Close the front of a blast cabinet's grit hopper and carry the work floor's front edge, with 80 kg on it. With x from the middle and z from the ground, the plate slopes 50° from z 318 to z 888, where it meets the front wall's inner face. M6 screws at z 905, x 0 and ±470 (the outer two through the legs as well), join them between posts 1,116 apart; the floor bears at z 920, 4.5 mm behind that face.

M6 fasteners also take the side plates (five a side, x 406, z 360 to x 591, z 808), chutes (three a side, x 177, z 390 to x 452, z 620; smooth outside) and pan (x ±155, ±305, 13 mm up the plate). Grommets for 16 mm hoses sit at x 330 and 395, z 616; a 50 mm air inlet at x −506, z 808, its hood on a 146 mm square about x −462, z 790, turned 17.5°; a latch on 3 mm rivets 28 and 47 mm up the centre line. 3,000 a year.

One sheet can be both hopper wall and floor support, so I fold it from 1.5 mm DC01, laser-cut and powder coated, with the screw seats and ledge masked.

The plate widens from 801 mm at the pan to 1,216 at the top, which leaves 28 mm outside the side plates for their screws. At z 888 it folds 40° to stand upright against the front wall, then turns inward as a 20 mm ledge. The ledge falls 8°, so the floor bears at its root, 4.5 mm from the wall; a level ledge could be loaded at its tip, with over four times the lever. I cut this lip back 52 mm at each end to pass the posts.

The chutes hang on clinch studs pressed into 6 mm holes, which keeps the outside smooth. The hose holes are 26 mm, for grommets that seal on the sheet.

The model, in FreeCAD:

```python
"""Hopper front, with its sloping plate laid flat: x from the middle, y up the slope from the fold 888 above the ground, z out of the hopper."""

import FreeCAD as App
import Part
from FreeCAD import Vector
from math import cos, radians, sin, tan

WIDTH = 1220
SIDE_X = WIDTH / 2
WAIST_Z = 888
SHEET = 1.5  # inside bend radii are one thickness throughout
POST_FLANGE = 52
WAIST_BOLT_Z, BOLT_INSET = 905, 17
FOAM_GAP = 3.7
M6_HOLE = 6.6
RIVET_HOLE = 3.2
CLINCH_STUD = (6, 12)
PAN_Z, LEDGE_Z = 318, 920
LEDGE, LEDGE_FALL, LEDGE_SEAT = 20, 8, 4.5  # the ledges fall inward, so that the floor bears close to the wall
HOPPER_SLOPE, HOPPER_LEAN = 50, 22.5  # front plate from level, side plates from upright
HOPPER_RIM = 28
HOPPER_BOLT_OUT = 16
HOPPER_BOLT_Z = [360 + 112 * k for k in range(5)]
PAN_BOLT_X = (-305, -155, 155, 305)
PAN_BOLT_UP = 13
CHUTE_SLOPE, CHUTE_Z = 40, 650
CHUTE_EDGE_BOLT_Z = (390, 505, 620)
CHUTE_BOLT_IN = 21
GROMMET_X, GROMMET_Z, GROMMET_HOLE = (330, 395), 616, 26
VENT_D, VENT_AT = 50, (-35, 36)
VENT_HOOD_AT, VENT_HOOD_TURN, VENT_HOOD_BOLTS = (-462, -128), 17.5, 146
LEG_SHEET = 2
LEG_BOLTS = (BOLT_INSET + LEG_SHEET, 142)  # from the leg's corner
LOOP_TIP = 27
LOOP_WIRE = 3.5
LATCH_RIVET_Y = (-8, -27)
HOOK_Y = LOOP_TIP - LOOP_WIRE / 2
FLAP_SHEET = 2
TONGUE_ROOT = 2.5
FLAP_UNDER = -FOAM_GAP - FLAP_SHEET


def sind(angle):
    return sin(radians(angle))


def cosd(angle):
    return cos(radians(angle))


def tand(angle):
    return tan(radians(angle))


def both(points):
    return [*points, *[Vector(-p.x, p.y, p.z) for p in points]]


def along(heading):
    """The direction of a sheet that is folded down by an angle."""
    return Vector(0, cosd(heading), -sind(heading))


def outward(heading):
    """The normal of a sheet that is folded down by an angle."""
    return Vector(0, sind(heading), cosd(heading))


def setback(angle, sheet):
    return 2 * sheet * tand(angle / 2)


def strip(start, legs, sheet):
    """The section of a folded sheet: legs (angle, length), measured between the outer corners."""
    outer, inner, heading = [], [], 0
    near, far = start, start - outward(0) * sheet
    first = Part.LineSegment(far, near).toShape()
    for k, (angle, length) in enumerate(legs):
        centre = near - outward(heading) * (2 * sheet)
        middle, heading = heading + angle / 2, heading + angle
        flat = length - setback(angle, sheet)
        if k + 1 < len(legs):
            flat -= setback(legs[k + 1][0], sheet)
        for edges, point, radius in ((outer, near, 2 * sheet), (inner, far, sheet)):
            bend_end = centre + outward(heading) * radius
            edges.append(Part.Arc(point, centre + outward(middle) * radius, bend_end).toShape())
            edges.append(Part.LineSegment(bend_end, bend_end + along(heading) * flat).toShape())
        near = centre + outward(heading) * (2 * sheet) + along(heading) * flat
        far = centre + outward(heading) * sheet + along(heading) * flat
    last = Part.LineSegment(near, far).toShape()
    return Part.Face(Part.Wire([first, *outer, last, *reversed(inner)]))


def bore(diameter, points, axis=Vector(0, 0, 1)):
    """Drills through the sheet under each point."""
    return [Part.makeCylinder(diameter / 2, SHEET + 2, p - axis * (SHEET + 1), axis) for p in points]


INNER_X = SIDE_X - SHEET


def hopper_x(z, inside=0):
    """The hopper's side at a height, so far inside its outer face."""
    return INNER_X - (WAIST_Z - z) * tand(HOPPER_LEAN) - inside / cosd(HOPPER_LEAN)


def chute_x(z):
    """The chute's underside at a height."""
    return hopper_x(CHUTE_Z, SHEET) - (CHUTE_Z - z) / tand(CHUTE_SLOPE)


def tongue_reach(slope):
    """How far past the end of a sloping wall the tongue of its flap lies."""
    return (-FLAP_UNDER - TONGUE_ROOT * cosd(slope)) / sind(slope)


HOPPER_LIP, LEDGE_FOLD, PANEL_HALF = LEDGE_Z - WAIST_Z + LEDGE_SEAT * tand(LEDGE_FALL), (90 + LEDGE_FALL, LEDGE), SIDE_X - LEG_SHEET
HOPPER_EDGE = [(hopper_x(PAN_Z) + HOPPER_RIM, PAN_Z), (PANEL_HALF, WAIST_Z - (HOPPER_RIM + INNER_X - PANEL_HALF) / tand(HOPPER_LEAN))]
VENT = App.Placement(Vector(*VENT_HOOD_AT, 0), App.Rotation(Vector(0, 0, 1), VENT_HOOD_TURN))


def on_hopper_front(x, z):
    """A point on the plate's outer face, at a height in the product."""
    return Vector(x, (z - WAIST_Z) / sind(HOPPER_SLOPE), 0)


LEG_X = SIDE_X + LEG_SHEET

# the plate, its outer face at z = 0
lip_angle = 90 - HOPPER_SLOPE
lip = [(lip_angle, HOPPER_LIP), LEDGE_FOLD]
top = -setback(lip_angle, SHEET)
half = [on_hopper_front(x, z) for x, z in HOPPER_EDGE] + [Vector(PANEL_HALF, top, 0)]
outline = half + [Vector(-p.x, p.y, 0) for p in reversed(half)]
plate = Part.Face(Part.makePolygon(outline + outline[:1])).extrude(Vector(0, 0, -SHEET))

# the lip and its ledge, clear of the posts
lip_half = PANEL_HALF - POST_FLANGE
flange = strip(Vector(-lip_half, top, 0), lip, SHEET).extrude(Vector(2 * lip_half, 0, 0))
plate = plate.fuse(flange).removeSplitter()

# vent and grommets
holes = bore(VENT_D, [VENT.multVec(Vector(*VENT_AT, 0))])
holes += bore(GROMMET_HOLE, [on_hopper_front(x, GROMMET_Z) for x in GROMMET_X])

# M6 bolts: side plates, pan, vent hood
bolts = both([on_hopper_front(hopper_x(z) + HOPPER_BOLT_OUT, z) for z in HOPPER_BOLT_Z])
bolts += [on_hopper_front(x, PAN_Z + PAN_BOLT_UP * sind(HOPPER_SLOPE)) for x in PAN_BOLT_X]
bolts += [VENT.multVec(Vector(a * VENT_HOOD_BOLTS / 2, b * VENT_HOOD_BOLTS / 2, 0)) for a, b in ((-1, -1), (1, -1), (1, 1), (-1, 1))]
holes += bore(M6_HOLE, bolts)

# M6 bolts through the lip: waist and legs
lip_bolt = along(lip_angle) * (WAIST_BOLT_Z - WAIST_Z)
leg_bolt_x = LEG_X - LEG_BOLTS[1]
holes += bore(M6_HOLE, [lip_bolt + Vector(x, 0, 0) for x in (-leg_bolt_x, 0, leg_bolt_x)], outward(lip_angle))

# seats of the self-clinching studs that hold the chutes
holes += bore(CLINCH_STUD[0], both([on_hopper_front(chute_x(z) - CHUTE_BOLT_IN, z) for z in CHUTE_EDGE_BOLT_Z]))

# rivets of the hatch latch
latch_y = on_hopper_front(0, PAN_Z).y - tongue_reach(HOPPER_SLOPE) + HOOK_Y
holes += bore(RIVET_HOLE, [Vector(0, latch_y - y, 0) for y in LATCH_RIVET_Y])

result = plate.cut(holes)
Part.show(result)
```
